- Upper half of a clamp that holds two landing-gear bows under a drone's battery bay.
- Datum: the middle of the rail's length, on the level of the bows' axes.
- The bows are 18 mm tubes that cross the rail at ±47.
- The bay's flat underside is 12.5 above the axes, with fixed M4 nuts at ±18. It stays flat to 7.6 outboard of the nuts. The drone's shell is bonded beneath it and leaves a window of 134 x 14 for the rail, centred between the nuts.
- A lower half closes from beneath with M4 screws at ±34 and ±60.
- In a hard landing on ground that grips, each bow pushes up with 1.2 kN. In flight, gear and camera pull down with about 125 N over two rails.
- Mud and rain; the gear comes off for repair.
- Two per aircraft, 200 a year.

The landing load goes straight up, from bow to bay, so the rail is a bar lying flat against the bay: 6061-T6, 132 x 12 and 12.3 high, milled from flat bar as one outline.

Each bow lies in a half-round seat. Its pressure is 1,200 N / (18 x 12) = 5.6 MPa, and 3.5 of metal remain above the tube.

The lower face stops 0.2 above the bows' axes, so the clamp screws grip the tubes before the halves meet. They sit 13 either side of each bow, in holes tapped M4 right through.

Between the bows the bar is cut back to a 5 mm web over 56. The two screws into the bay go through it, and their heads stay inside the recess, clear of the lower half. The rail can therefore be fixed first and the bows offered up to it.

The part in CadQuery (millimetres):

```python
"""Gear rail. Screwed under the bay; tapped M4 for the lower half. Drawn lying on its side: y points up to the bay."""

import cadquery as cq

M4_CLEAR = 4.5
BOW_D = 18
BOW_PITCH = 94
RAIL_WIDTH = 12
RAIL_HEIGHT = 12.5
RAIL_LENGTH = 132
RAIL_GAP = 0.2
RAIL_SCREW_PITCH = 26
RAIL_WEB, RAIL_FIX_PITCH = 5, 36

RAIL_HOLES = [((end * BOW_PITCH + way * RAIL_SCREW_PITCH) / 2, 0) for end in (-1, 1) for way in (-1, 1)]
WEB_HOLES = [(end * RAIL_FIX_PITCH / 2, 0) for end in (-1, 1)]
clamp_hole = 4
web_hole = M4_CLEAR

half = (
    cq.Workplane("XY")
    .box(RAIL_LENGTH, RAIL_HEIGHT - RAIL_GAP, RAIL_WIDTH, centered=(True, False, True))
    .translate((0, RAIL_GAP, 0))
    .edges("|Z")
    .fillet(1.5)
)
bows = (
    cq.Workplane("XY")
    .rarray(BOW_PITCH, 1, 2, 1)
    .circle(BOW_D / 2)
    .extrude(RAIL_WIDTH / 2, both=True)
)
recess = (
    cq.Workplane("XY")
    .box(BOW_PITCH - RAIL_SCREW_PITCH - 12, 2 * (RAIL_HEIGHT - RAIL_WEB), RAIL_WIDTH)
    .edges("|Z")
    .fillet(5)
)
half = half.cut(bows).cut(recess)

for holes, d in ((RAIL_HOLES, clamp_hole), (WEB_HOLES, web_hole)):
    half = half.cut(cq.Workplane("XZ").pushPoints(holes).circle(d / 2).extrude(-RAIL_HEIGHT))

result = half
```
